A servo motor's shaft carries rotor, resolver and pinion at up to 3,900 rpm, both ways; 3,000 a year. Distances run from the mounting face. In front, a 12.7 mm bore pinion, its rear face at 3.5 and its bore chamfered 0.3 there, sits on a standard end reaching 31.75, with a 3.175 key 22.2 long centred at 19; 860 N acts on it at 36, with 11.3 Nm. A seal lip for 15 mm runs 0.3 in front. Behind come a 15 mm bearing from 5 to 16, with a 0.6 corner in its bore, a 20 mm bore rotor core with end rings from 22.5 to 107.5, pushed on from the front, and a 15 mm bearing from 117 to 126. A 12.7 mm bore resolver, with a 3 x 8 key, lies from 132 to 155, followed by a tab washer and an M10 x 0.75 lock nut, together 5 thick.

Rotating bending governs. The moment peaks at the front bearing, 860 x 46.5 = 40 Nm, so I take 42CrMo4, turned, with seats and blend ground.

The output end is 12.68 across. It rises to the 14.95 seal track by an R3 blend and a 2 mm cone, because a square step would notch a section already at 141 MPa. The front journal, 15.01 for a light press, needs a grinding undercut at its shoulder. I keep that 0.2 deep, ramp it at 15 degrees and round it R0.8, which still clears the bearing's 0.6 corner. Nominal stress there is about 125 MPa.

The core presses onto a 20.04 seat up to a 24 mm collar. Behind the collar each seat is smaller than the last, so bearing, resolver and nut all go on from the rear. The thread's undercut lies inside the resolver, which leaves the tab washer on full thread, with a 3.1 mm slot for its tab.

The model, in CadQuery:

```python
"""Shaft."""

from math import copysign, radians, tan
import cadquery as cq

OUTPUT_D, OUTPUT_L = 12.7, 31.75  # 1/2 x 1 1/4 inch shaft end
KEY_W, KEY_L, KEY_OVER, KEY_Z = 3.175, 22.2, 14.2, -19  # 1/8 inch square key
SLIP, PRESS, BEARING_FIT = 0.02, 0.04, 0.01
LEAD_IN = 0.5
BELL_L = 21.5
JOURNAL_D = 15
FRONT_BEARING_W = 11
FRONT_BEARING_Z = 5
CIRCLIP_Z = FRONT_BEARING_Z + FRONT_BEARING_W
SHEET_T, SHEETS = 0.5, 164  # the stator's sheets, round the middle of which the rotor core is centred
END_T = 2.5  # the thicker sheet at each end of the stator
IRON_Z, IRON_L = BELL_L + END_T, SHEETS * SHEET_T
STACK_L = IRON_L + 2 * END_T  # the whole stator, behind which the rear bearing and the resolver are placed
HOUSING_Z = BELL_L + STACK_L
REAR_BEARING_AT = 8.5
NEST_SEAT = 23.5
CORE_BORE = 20
CORE_SHEET_T = 1
CORE_SHEETS = 80
CORE_L = CORE_SHEETS * CORE_SHEET_T
CORE_Z = IRON_Z + (IRON_L - CORE_L) / 2
BALANCE_T = 2.5
SHOULDER_D, COLLAR_D, COLLAR_L, TRACK_D = 19, 24, 3.5, 14.95
TRACK_Z, TRACK_CONE_L, TRACK_BLEND_R = -3.2, 2, 3  # the output end runs into the seal's track by a blend and a 30 degree cone
COLLAR_Z = CORE_Z + CORE_L + BALANCE_T
REAR_BEARING_Z = HOUSING_Z + REAR_BEARING_AT
NUT_THREAD = 10
TAB_SEAT_W = 3.1
TAB_SEAT_FLOOR = 3.4
CENTRE_D, CENTRE_DEPTH = 3, 2.6
UNDERCUT_D, UNDERCUT_W, GRIND_RELIEF = 8.8, 2, 0.4
UNDERCUT_RAMP, UNDERCUT_R = 15, 0.8  # the front journal's undercut is ramped, and rounded into its shoulder under the bearing's corner
RESOLVER_L = 23
RESOLVER_BORE = 12.7
RESOLVER_Z = HOUSING_Z + NEST_SEAT
RESOLVER_KEY_W = 3
RESOLVER_KEY_L = 8
RESOLVER_KEYSEAT = 1.8
RESOLVER_KEY_Z, RESOLVER_KEY_FLOOR = RESOLVER_Z + RESOLVER_L / 2, RESOLVER_BORE / 2 - RESOLVER_KEYSEAT
THREAD_Z = RESOLVER_Z + RESOLVER_L - UNDERCUT_W - 0.5  # the undercut lies inside the resolver, and the tab washer on the full thread
SHAFT_END = 162
KEY_TOP = KEY_OVER - OUTPUT_D / 2


def half_section(corners):
    """A section to revolve, from (diameter, z) corners."""
    return cq.Workplane("XZ").polyline([(d / 2, z) for d, z in corners]).close()


SHAFT_FRONT = [(OUTPUT_D - SLIP, TRACK_Z), (TRACK_D, FRONT_BEARING_Z - 1), (JOURNAL_D + BEARING_FIT, CIRCLIP_Z),
               (SHOULDER_D, CORE_Z - BALANCE_T - 1), (CORE_BORE + PRESS, COLLAR_Z)]
SHAFT_REAR = [(NUT_THREAD, THREAD_Z), (RESOLVER_BORE - SLIP, RESOLVER_Z),
              (JOURNAL_D + BEARING_FIT, REAR_BEARING_Z), (SHOULDER_D, COLLAR_Z + COLLAR_L)]
SHAFT_LEAD_INS = {TRACK_Z: ((TRACK_D - OUTPUT_D + SLIP) / 2, TRACK_CONE_L), RESOLVER_Z: (0.15, 0.6)}
UNDERCUT_RUN = (GRIND_RELIEF + BEARING_FIT) / 2 / tan(radians(UNDERCUT_RAMP))
FRONT_UNDERCUT = [(JOURNAL_D + BEARING_FIT, CIRCLIP_Z - UNDERCUT_W), (JOURNAL_D - GRIND_RELIEF, CIRCLIP_Z - UNDERCUT_W + UNDERCUT_RUN),
                  (JOURNAL_D - GRIND_RELIEF, CIRCLIP_Z)]
REAR_UNDERCUTS = [(UNDERCUT_D, THREAD_Z), (RESOLVER_BORE - GRIND_RELIEF, RESOLVER_Z), (JOURNAL_D - GRIND_RELIEF, REAR_BEARING_Z)]
KEYSEATS = [(KEY_TOP - KEY_W, KEY_Z, KEY_L, KEY_W), (RESOLVER_KEY_FLOOR, RESOLVER_KEY_Z, RESOLVER_KEY_L, RESOLVER_KEY_W)]


def shaft_profile(steps, start):
    """(diameter, z) from one end of the shaft up to its collar, with a lead-in at each step."""
    inward, corners, below = -copysign(1, start), [], 0
    for d, end in [*steps, (COLLAR_D, COLLAR_Z + COLLAR_L / 2)]:
        rise, run = SHAFT_LEAD_INS.get(start, (LEAD_IN, LEAD_IN))
        if d - below > 3 * rise:
            corners.append((d - 2 * rise, start))
        corners += [(d, start + inward * run), (d, end)]
        below, start = d, end
    return corners


# The straight knurl under the core and the balance rings is drawn as a plain seat
corners = [(0, CENTRE_DEPTH - OUTPUT_L), (CENTRE_D, -OUTPUT_L), *shaft_profile(SHAFT_FRONT, -OUTPUT_L)[:-1],
           *shaft_profile(SHAFT_REAR, SHAFT_END)[-2::-1], (CENTRE_D, SHAFT_END), (0, SHAFT_END - CENTRE_DEPTH)]
shaft = half_section(corners).revolve(360, (0, 0, 0), (0, 1, 0))
shaft = (
    shaft.edges("%CIRCLE")
    .filter(lambda e: abs(e.Center().z - TRACK_Z) < 0.01)
    .fillet(TRACK_BLEND_R)
)
shaft = shaft.cut(half_section([*FRONT_UNDERCUT, (COLLAR_D, CIRCLIP_Z)]).revolve(360, (0, 0, 0), (0, 1, 0)))
shaft = (
    shaft.edges("%CIRCLE")
    .filter(lambda e: abs(e.Center().z - CIRCLIP_Z) < 0.01)
    .edges(cq.selectors.RadiusNthSelector(0))
    .fillet(UNDERCUT_R)
)
for d, z in REAR_UNDERCUTS:
    shaft = shaft.cut(
        cq.Workplane("XY", origin=(0, 0, z)).circle(COLLAR_D / 2).circle(d / 2).extrude(UNDERCUT_W)
    )
for floor, z, length, width in KEYSEATS:
    shaft = shaft.cut(cq.Workplane("YZ", origin=(floor, 0, z)).slot2D(length, width, 90).extrude(width))
shaft = shaft.cut(
    cq.Workplane("YZ", origin=(TAB_SEAT_FLOOR, 0, SHAFT_END))
    .slot2D(2 * (SHAFT_END - THREAD_Z - UNDERCUT_W) + TAB_SEAT_W, TAB_SEAT_W, 90)
    .extrude(NUT_THREAD / 2)
)

result = shaft
```
